- Carries the magnet ring of a robot's leg motor and turns the gear's sun: up to 52 N m, and up to 1,000 rpm.
- Datum: front face of the rear bearing, z = 0; z runs forward to the gears.
- Magnet ring: bore 88, from z = 0 to 30.
- Rear bearing: 12 × 21 × 5, from z = 0 to −5. Behind it an encoder ring, bore 12.05, from −7.2 to −8.7.
- Sun: a hexagonal tail, 9.06 across flats, reaching back to z = 2.
- A 15 mm grease seal runs on this part between z = 11.1 and 14.1.
- A 3 mm spindle passes through the axis. Its magnet's holder, 7 mm across, begins at z = −6.9.
- Fixed parts: gear lid and seal down to z = 11.1, inside the magnets; a 46 mm boss up to z = 0; a floor at z = −5 round it. Above that floor reach the stator's terminal ledge, up to z = −2.5 from a radius of 38 outward, and the board's capacitors, up to z = 1.6 within a radius of 39.3.
- 400 a year.

One turned piece keeps bearing journal, seal nose and magnet seat on a common axis. It is 7075, light for a rotor that keeps reversing.

The gears' lid leaves room only behind z = 11.1, so the web lies from 6.5 to 10.5. The magnet ring sits on the rim for its last 10.5 mm, against a small flange, and overhangs forward. The rim is 2.5 mm thick, and six 18 mm holes lighten the web.

The sun's tail is pressed into a broached hexagon of 9 mm. The 15 mm nose round it keeps 2.3 mm of wall at the corners. The seal's lip would wear bare aluminium, so the nose is hard anodised and polished.

A 5 mm bore clears the spindle, and opens to 9 mm at the tail for the magnet's holder.

CAD program (CadQuery, mm):

```python
"""Leg drive rotor hub. Its nose is hard anodised and polished, for the lip seal. The brief's z = 0 lies at z = -55 here."""

from math import sqrt

import cadquery as cq

SLIP = 0.04  # play on a diameter that slides or is bonded
JOURNAL = 0.008
LEAD = 0.4  # lead-in of bores and spigots

BEARINGS = {"6801": (12, 21, 5)}

ROTOR_CODE_GAP = 2.2
LEG_ROTOR = 88
LEG_STACK = 30
P_LID = -40.2
P_HUB = -44.5
P_STACK = -25
P_END = -63
P_SUN_END, P_BOARD, SUN_HEX = -53, -65.9, 9
P_CODE = P_BOARD + ROTOR_CODE_GAP
P_TAIL = -60
LIP_SEAL = (15, 21, 3)

seat, tail = LEG_ROTOR - SLIP, BEARINGS["6801"][0] + JOURNAL
nose, shoulder = LIP_SEAL[0], P_TAIL + BEARINGS["6801"][2]
rim = P_STACK - LEG_STACK

# half section in the XZ plane: (radius, z)
profile = [
    (SUN_HEX / 2, P_LID),
    (nose / 2 - 0.8, P_LID),
    (nose / 2, P_LID - 0.8),
    (nose / 2, P_HUB),
    (seat / 2 - LEAD, P_HUB),
    (seat / 2, P_HUB - LEAD),
    (seat / 2, rim),
    (seat / 2 + 1.5, rim),
    (seat / 2 + 1.5, rim - 1.5),
    (seat / 2 - 2.5, rim - 1.5),
    (seat / 2 - 2.5, P_HUB - 4),
    (11, P_HUB - 4),
    (11, shoulder + 1),
    (7.3, shoulder + 1),
    (7.3, shoulder),
    (tail / 2, shoulder),
    (tail / 2, P_CODE + 0.3),
    (tail / 2 - 0.3, P_CODE),
    (4.5, P_CODE),
    (4.5, P_END + 1.3),
    (2.5, P_END + 1.3),
    (2.5, P_SUN_END - 1),
    (SUN_HEX / 2, P_SUN_END - 1),
]
hub = cq.Workplane("XZ").polyline(profile).close().revolve(360, (0, 0), (0, 1))

# hexagon socket for the sun gear, SUN_HEX over flats, with a corner on +x
socket = (
    cq.Workplane("XY", origin=(0, 0, P_LID))
    .polygon(6, 2 * SUN_HEX / sqrt(3))
    .extrude(P_SUN_END - 0.5 - P_LID)
)

# lightening holes through the web
holes = (
    cq.Workplane("XY", origin=(0, 0, P_HUB))
    .polarArray(53 / 2, 0, 360, 6)
    .circle(18 / 2)
    .extrude(-4)
)

result = hub.cut(socket).cut(holes)
```
